- Closes the gap between a display and the window in front of it, keeps out dust and light, and presses the display gently rearward.
- Datum: centre of the window, on the rear face of its frame; z up, depth to the rear.
- Window: 28.4 mm square, corners R1.8.
- Display: front face at depth 1.0, 31.5 wide, from z -17.95 to 15.75. Its lit area is 27.7 square, centred on the window, and must stay uncovered, save for the corner tips that the window hides.
- Surrounding pocket: 31.8 wide, its top at z 15.9. Its side walls stand only at the corners, above z 13.65 and below z -15.85; between them it opens to 37.8.
- Whatever shows in the window must look dark and even.
- It is placed by hand on the frame before the display goes in.
- Indoors, up to 35 °C, 50,000 pieces a year.

Glass mustn't be clamped hard, so the gap is filled with black closed-cell foam. It is 1.5 mm thick and squeezed to 1.0, which takes up tolerances and still pushes the display back.

The outside is 31.5 mm square. That matches the display's width and top edge and leaves 0.15 mm to the pocket. Only the top corners are guided so; the lower end stops 0.1 short of the lower walls. The gasket must therefore be laid over a block, 28.2 square with R1.8 corners, that stands up through the window. The block has 0.1 of play there and the display 0.15 in its pocket, which together just use up the 0.25 beside the lit area. The opening is 28.2 square, with corners of R1. It stays 0.25 clear of the lit area's sides and reaches 0.1 inside the window's, so the eye meets an even dark edge. The band between is 1.65 mm wide.

The window hides only 0.25 of the lit area's corners. An opening with the window's own R1.8 would cover 0.39 of them, 0.14 too much. With R1 it covers 0.06, or 0.20 if the foam lies 0.1 off both ways, as the block allows. At the corners the foam thus stays behind the frame, and only the picture shows.

It is flat and of one thickness, so it is die cut from sheet. Adhesive on one side holds it to the frame while the display is laid in.

The part in CadQuery (millimetres):

```python
"""Display gasket, unsqueezed. It is drawn lying flat, from the window's centre on the frame: y is up and z runs to the rear."""

import cadquery as cq

PANEL_W = 31.5
GASKET_T, GASKET_OPEN = 1.5, 28.2  # squeezed by a third; it presses the display rearward
GASKET_OPEN_R = 1  # the window's own 1.8 would cover too much of the picture's corners


def die_cut(size, r, thickness, opening, opening_r):
    """A flat piece with round corners and an opening in its middle."""
    flat = cq.Workplane("XY").rect(*size).extrude(thickness).edges("|Z").fillet(r)
    window = cq.Workplane("XY").rect(*opening).extrude(thickness).edges("|Z").fillet(opening_r)
    return flat.cut(window)


result = die_cut(size=(PANEL_W, PANEL_W), r=0.5, thickness=GASKET_T, opening=(GASKET_OPEN, GASKET_OPEN), opening_r=GASKET_OPEN_R)
```
